To correct a compass for local declination, the user turns this piece with a small screwdriver from underneath, and it turns the bearing ring; it must then hold the setting by itself and let no grit past. The ring has 152 teeth of module 0.4 and lies from 10 to 11 mm above the case's underside, with its axis 33.8 mm away. The piece goes in from below, into an 8 mm bore that ends at 11.3 mm and continues as a 2.5 mm hole to 12.8 mm, and a cover with a 6.2 mm hole closes the bore, its inner face at 2.2 mm. Nothing may stand below the underside, and 2,000 non-magnetic pieces are needed each year.

The centre distance fixes the teeth: 2 x 33.8 / 0.4 - 152 = 17. Their tips are 7.6 mm across and pass through the 8 mm bore. One turn moves the ring by 360 x 17 / 152 = 40 degrees, which is fine enough to set by hand.

A 7.9 mm journal, 4 mm long, runs in the bore and rests on the cover. Its groove, 5.6 mm across and 2 mm wide, takes an O-ring of 1.5 mm cord in a 1.2 mm gap. That 20% squeeze seals the bore, and its friction holds the setting.

A 2.4 mm pilot steadies the far end next to the teeth. The teeth are 1.4 mm wide and overlap the ring by 0.9 mm. The 5 mm neck below them is thinner than their 5.8 mm root and 3.3 mm long, so a hob of up to 10 mm across, which reaches 3.1 mm past the teeth at the journal's surface, can run out. A common 25 mm hob would reach 5 mm and cut into the journal, so the small size must be specified for the hobbing.

The slotted head is 5.9 mm across and ends 0.4 mm inside the case. The piece is turned from brass C360, then hobbed.

CAD program (CadQuery, mm):

```python
"""Pinion. Turned with a screwdriver from below, it sets the ring for declination.
z = 0 is the journal's lower face, which rests on the cover 2.2 mm above the case's underside; z points up into the case."""

from math import acos, cos, degrees, radians, sin, tan
import cadquery as cq

PLAY = 0.05  # off the radius of a running shaft
LEAD = 0.2
SLOT_W, SLOT_DEPTH = 1, 1  # screwdriver slots
TOP = 16
LIP = 0.6
SNAP_T = 0.8
GLASS_T = 1.5
SEAT_H = 2
GLASS_Z = TOP - LIP - SNAP_T - GLASS_T
LEDGE_Z = GLASS_Z - SEAT_H
MODULE = 0.4
PINION_TEETH = 17
BACKLASH = 0.05
PINION_BORE = 8
PILOT_D = 2.5
PILOT_L = 1.8
PINION_HEAD, PINION_HEAD_L, JOURNAL_L, NECK_D, FACE_W = 6, 1.8, 4, 5, 1.4
SEAL_GROOVE_D = 5.6
SEAL_GROOVE_W = 2
PINION_TOP = LEDGE_Z - 0.2
COVER_DEPTH = 2.2


def polar(r, angle):
    return r * cos(radians(angle)), r * sin(radians(angle))


def gear(teeth, z):
    """The outline of a 20 degree spur gear at height z, with a tooth on +x."""
    pitch = MODULE * teeth / 2
    base, root, tip = pitch * cos(radians(20)), pitch - 1.25 * MODULE, pitch + MODULE
    involute = lambda r: tan(acos(min(1, base / r))) - acos(min(1, base / r))
    flank = [(r, 90 / teeth + degrees(involute(pitch) - involute(r) - BACKLASH / 2 / pitch)) for r in (root, pitch, tip)]
    outline = cq.Workplane("XY", origin=(0, 0, z))
    for i in range(teeth):
        middle = 360 / teeth * i
        rise = [polar(r, middle - half) for r, half in flank]
        fall = [polar(r, middle + half) for r, half in flank]
        outline = outline.lineTo(*rise[0]) if i else outline.moveTo(*rise[0])
        outline = outline.threePointArc(rise[1], rise[2]).lineTo(*fall[2]).threePointArc(fall[1], fall[0])
    return outline.close()


top, groove = PINION_TOP - COVER_DEPTH, (JOURNAL_L - SEAL_GROOVE_W) / 2
pinion = (
    cq.Workplane("XY", origin=(0, 0, -PINION_HEAD_L))
    .circle(PINION_HEAD / 2 - PLAY).extrude(PINION_HEAD_L)
    .faces(">Z").workplane().circle(PINION_BORE / 2 - PLAY).extrude(groove)
    .faces(">Z").workplane().circle(SEAL_GROOVE_D / 2).extrude(SEAL_GROOVE_W)
    .faces(">Z").workplane().circle(PINION_BORE / 2 - PLAY).extrude(JOURNAL_L - groove - SEAL_GROOVE_W)
    .faces(">Z").workplane().circle(NECK_D / 2).extrude(top - JOURNAL_L)
    .faces(">Z").workplane().circle(PILOT_D / 2 - PLAY).extrude(PILOT_L)
    .faces("<Z or >Z").edges().chamfer(LEAD)
)
pinion = pinion.union(gear(PINION_TEETH, top - FACE_W).extrude(FACE_W))
slot = cq.Workplane("XY", origin=(0, 0, -PINION_HEAD_L)).box(PINION_HEAD, SLOT_W, 2 * SLOT_DEPTH)

result = pinion.cut(slot)
```
